In a small indoor robot, a spring damper hangs from the underside of a 6 mm aluminium deck. This part joins the two.

- Datum: the deck's underside, directly above the damper's upper eye.
- The eye's centre is 15 mm below the datum. The eye is 13 mm in diameter and 11.5 mm wide, and its axis runs across the robot.
- It turns on a shoulder screw with a 6 mm shoulder, 25 mm long, held by a nut.
- Two M5 × 12 screws come down through the deck, 26 mm apart along the robot.
- The damper's body begins 26 mm below the deck, so nothing may reach lower.
- Load: 30 N at rest and about 50 N with the wheel fully up; allow 100 N with damping. The eye turns by less than a degree.
- 4,000 a year.

The shape is the same all along its length, so I saw it from an extruded 6061-T6 channel and only add holes.

The channel is 24 mm wide with two 6 mm cheeks, leaving a 12 mm slot for the 11.5 mm eye. The 25 mm shoulder is 1 mm longer than the width, so tightening the nut cannot pinch the cheeks on the eye.

The base is 7.5 mm thick. That gives the M5 screws, which reach 6 mm past the deck, full thread, and leaves 1 mm over the top of the eye. The cheeks end 23 mm below the deck, 3 mm clear of the damper's body.

A length of 40 mm puts 7 mm of metal beyond each screw's centre. At 100 N the stresses are trivial; the screws and the eye set every size.

The model, in CadQuery:

```python
"""Damper clevis."""

import cadquery as cq

DECK_Z = 214
PIVOT_Z = 109
CHEEK = 6
DAMPER_L = 90
DAMPER_TOP = PIVOT_Z + DAMPER_L
CLEVIS_W, CLEVIS_L, CLEVIS_PITCH = 24, 40, 26
CLEVIS_DROP, CLEVIS_BASE = DECK_Z - DAMPER_TOP, 7.5

slot = (
    cq.Workplane("XY")
    .workplane(offset=-CLEVIS_BASE)
    .rect(CLEVIS_W - 2 * CHEEK, CLEVIS_L)
    .extrude(-30)
)

result = (
    cq.Workplane("XY")
    .rect(CLEVIS_W, CLEVIS_L)
    .extrude(-(CLEVIS_DROP + 8))
    .cut(slot)
    .edges("|Y")
    .fillet(0.8)
    .faces(">X")
    .workplane(origin=(0, 0, -CLEVIS_DROP))
    .hole(6)
    .faces(">Z")
    .workplane(origin=(0, 0, 0))
    .rarray(1, CLEVIS_PITCH, 1, 2)
    .hole(5)
)
```
